- Datum: the plastic ledge that carries the plate's edge, z = 0, with z toward the motor. The ledge runs from radius 32.2 to 32.95 mm, inside a rim.
- What the plate does: covers the bearing housing of a blender's blade base and holds two ball bearings down without end play.
- Upper bearing: 19 mm outside diameter, top face at z −0.8, with a scatter of about ±0.3 mm. Only its outer ring may be touched, outside 16 mm diameter.
- In the middle, above z −0.3, a steel hub of 14 mm diameter turns at 20,000 rpm.
- Above turns a rubber disc of 40.2 mm diameter, underside at z 0.7; keep 1 mm clear. Disc and steel hub ride on the upper bearing, and rise and fall with it.
- Below are plastic ribs, with tops at z −3.8. The rim of the bearing housing, 26 mm in diameter, reaches z −1.1, and the three screw bosses reach z 0.
- Three 2.5 mm screws at radius 30.3 mm, 120° apart, heads 4.8 mm.
- Preload: 170 N at most. Damp air.
- Needed: 100,000 a year.

The scatter in bearing height decides this part. A stiff cover would either rattle or crush, so I make the plate a spring: 0.3 mm stainless 304, blanked and drawn.

Its hub is pressed 0.45 mm deeper than it will sit. When the screws seat the flange, the hub is pushed back up by the outer ring and keeps pressing on it. At the 170 N limit each screw holds 57 N.

Depth and thickness follow from the scatter. Pressed only 0.3 mm deeper, the hub would just touch a bearing 0.3 mm low, without preload. On one 0.3 mm high it would be pushed up 0.6 mm; in 0.5 mm sheet, at roughly 400 N/mm, reckoned as a ring plate clamped at the bend with some give in the trough and flange, it would press with about 240 N, 70 N over the limit.

Stiffness in bending goes with the cube of the thickness, so 0.3 mm sheet has about 86 N/mm. On the lowest bearing the hub is pushed up 0.15 mm and presses with about 13 N. On the highest it is pushed up 0.75 mm, which takes 65 N in bending. That is 2.5 thicknesses, where the sheet also stretches, and I allow as much again for it: about 130 N, 40 N under the limit. Both loads are estimates, to be measured on the first pressings.

Until the bearing pushes it up, the underside of the hub lies at z −1.25. A housing rim at z −1.1 would hold it off a low bearing, so I ask the housing's designer to lower the rim, and the steel sleeve in it, by 0.4 mm to z −1.5. That leaves at least 0.25 mm under the hub.

The hole is 16.4 mm, so the plate bears on the outer ring and clears the turning hub by 1.2 mm a side. Fitted, the top of the hub lies 1.2 mm under the rubber disc. Between hub and flange the sheet dips into a trough, whose underside stays 1.5 mm above the ribs. The bends have an inside radius of nearly four thicknesses, to draw without cracks.

The outside is 65.4 mm, for 0.25 mm of play in the rim. The 2.8 mm screw holes are pierced after drawing, so that they stay true to the middle.

CAD program (FreeCAD, mm):

```python
"""Bearing plate."""

import math

import FreeCAD as App
import Part
from FreeCAD import Vector

PLATE_R, PLATE_TOP = 32.7, 26.6
PLATE_T = 0.3  # thicker sheet presses too hard on a high bearing
TROUGH_TOP, TROUGH_OUT, TROUGH_IN = 24.3, (27.1, 26.4), (20.6, 19.6)  # radii at the start and end of each slope
HUB_TOP, PLATE_BEND = 25.8, 1.3
PLATE_HOLE = 16.4  # bears on the outer ring only
PLATE_SPRING = 0.45  # the hub is pressed so much deeper than it sits, and takes up the bearings' end play
SCREWS = 3
SCREW_AT = 30.3
SCREW_FIRST = 60
SCREW_HOLE = 2.8
PLATE_SEAT = PLATE_TOP - PLATE_T


def plate_sheet(r0=PLATE_HOLE / 2, r1=PLATE_R):
    """The pressed form, before the screws spring it over the bearings; the underside of the flange is z = 0."""
    flange, trough, hub = (z - PLATE_T / 2 - PLATE_SEAT for z in (PLATE_TOP, TROUGH_TOP, HUB_TOP - PLATE_SPRING))
    slope_out = math.atan2(flange - trough, TROUGH_OUT[0] - TROUGH_OUT[1])
    slope_in = math.atan2(hub - trough, TROUGH_IN[0] - TROUGH_IN[1])

    def side(d):
        """One face of the sheet with sharp bends, d above its middle."""
        out, inn = d * math.tan(slope_out / 2), d * math.tan(slope_in / 2)
        return [
            Vector(r1, 0, flange + d),
            Vector(TROUGH_OUT[0] - out, 0, flange + d),
            Vector(TROUGH_OUT[1] - out, 0, trough + d),
            Vector(TROUGH_IN[0] + inn, 0, trough + d),
            Vector(TROUGH_IN[1] + inn, 0, hub + d),
            Vector(r0, 0, hub + d),
        ]

    def bends(shape, *heights):
        """Picks the sharp bends at these heights, without the rims."""
        return [
            e
            for e in shape.Edges
            if isinstance(e.Curve, Part.Circle)
            and r0 + 0.01 < e.Curve.Radius < r1 - 0.01
            and any(abs(e.Curve.Center.z - z) < 1e-4 for z in heights)
        ]

    t = PLATE_T / 2
    points = side(t) + side(-t)[::-1]
    profile = Part.Face(Part.makePolygon(points + points[:1]))
    sheet = profile.revolve(Vector(0, 0, 0), Vector(0, 0, 1), 360)
    # outside of the bends, then inside
    sheet = sheet.makeFillet(PLATE_BEND + t, bends(sheet, flange + t, trough - t, hub + t))
    return sheet.makeFillet(PLATE_BEND - t, bends(sheet, flange - t, trough + t, hub - t))


screw_holes = []
for i in range(SCREWS):
    angle = math.radians(SCREW_FIRST + i * 360 / SCREWS)
    at = Vector(SCREW_AT * math.cos(angle), SCREW_AT * math.sin(angle), -2 * PLATE_T)
    screw_holes.append(Part.makeCylinder(SCREW_HOLE / 2, 4 * PLATE_T, at))
plate = plate_sheet().cut(screw_holes)

result = plate
Part.show(result)
```
